People near a robot should see its state from any side by a lit band round its hand. The band lies in a step of the aluminium hand: a seat 77.8 mm in diameter and 10 mm high, closed by a flange below. Light comes out of the seat through four holes, 4.5 mm wide, evenly spaced and centred 7.6 mm above that flange. The hand is 86 mm across, and the band must not stand out beyond it. On one side a camera's flat plate crosses the band, 41.2 mm from the hand's axis, and the band must clear it. It will be bedded in clear adhesive, which also closes the holes against splashes, and it may be knocked. Quantity: 600 a year.

The band has to pass light and survive knocks, so it is polycarbonate; acrylic is as clear but cracks sooner. At 600 a year a plain ring turned from tube needs no mould.

It is 78 mm inside, which leaves 0.1 mm all round the seat for the adhesive, and 82 mm outside. The 2 mm wall is stiff enough to handle and lies 2 mm inside the hand's 86 mm, so the hand takes most bumps. To the camera's plate it leaves 0.2 mm, so the wall can't grow outward. The ring is 9.8 mm high, with no tolerance upward, which leaves 0.1 mm for adhesive at each end. At the seat's full 10 mm there would be no such room, and a ring that sat even 0.1 mm low would hold the flange off the hand. Bedded 0.1 mm below the top of the seat, the ring still covers all four holes, whose edges stay 0.15 mm below that top.

The ring is left whole, without holes or joints, so light can spread round inside it and water finds no gap. Its edges are broken by 0.3 mm. How evenly four points light the band is to be tested.

The model, in OpenSCAD:

```openscad
// Light ring.

$fn = 192;

EDGE = 0.3; // broken edge
LIGHT_RING = [39, 41, 10]; // radii, and height of the seat
LIGHT_BED = 0.1; // adhesive at each end of the ring; z = 0 is the flange

module ring_section(inner, outer, z0, z1, edge = EDGE) {
    polygon([
        [inner + edge, z0], [outer - edge, z0],
        [outer, z0 + edge], [outer, z1 - edge],
        [outer - edge, z1], [inner + edge, z1],
        [inner, z1 - edge], [inner, z0 + edge]
    ]);
}

module light_ring_section() {
    ring_section(LIGHT_RING[0], LIGHT_RING[1], LIGHT_BED, LIGHT_RING[2] - LIGHT_BED);
}

rotate_extrude() light_ring_section();
```
